- Eight of these hold a drone's top plate 40 mm above its deck.
- Both plates are 3 mm thick. An M3 screw comes through each plate on the post's axis and enters the post by 5 mm.
- At the tail, the plates' edges run 5 mm from the post's axis. The post should stay inside them.
- The two tail posts also carry a soft plastic antenna mount. Its sleeves, bored 6.1 mm, slide over the posts and cover their full 40 mm.
- Load: the top plate carries 85 N of battery and payload. In a hard climb this doubles to about 180 N, mostly on the four middle posts, so 45 N each. Plugging in the battery, on the ground, presses with 80 N, mostly on the two tail posts.
- Vibration from motors at up to 9,000 rpm; outdoors, dry.
- The plates come off for repairs, so the threads are used again and again.
- Number needed: 12,000 a year.

The load is small. Around the M3 thread a 6 mm post still has 21 mm² of metal, and 45 N puts about 2 MPa on it. Thread life and a square seat matter more, so the post is turned from drawn 7075-T6 bar, whose threads stand repeated use better than a plastic post's.

A diameter of 6 mm leaves 1.5 mm of wall outside the thread and keeps the post 2 mm inside the plates' edges. It also slides into the antenna mount's 6.1 mm sleeves with 0.1 mm of play. The length is 40 mm between faced ends.

Each end is tapped M3 to 7.5 mm, with 2 mm more for the tap's lead. The 5 mm of screw therefore never reaches the bottom, and 21 mm in the middle stays solid. Both ends are alike, so the post cannot be fitted upside down. The outer edge at each end has a 0.3 mm chamfer.

The model, in CadQuery:

```python
"""Standoff."""

import cadquery as cq

BAY_H = 40
STANDOFF_D, STANDOFF_CHAMFER, STANDOFF_TAP, TAP_ROOM = 6, 0.3, 7.5, 2

post = (
    cq.Workplane("XY")
    .circle(STANDOFF_D / 2)
    .extrude(BAY_H)
    .faces("|Z")
    .edges()
    .chamfer(STANDOFF_CHAMFER)
)
for end in (">Z", "<Z"):
    post = post.faces(end).workplane().hole(2 * 1.5, STANDOFF_TAP)     # M3 at both ends
    post = post.faces(end).workplane().hole(2 * 1.25, STANDOFF_TAP + TAP_ROOM)

result = post
```
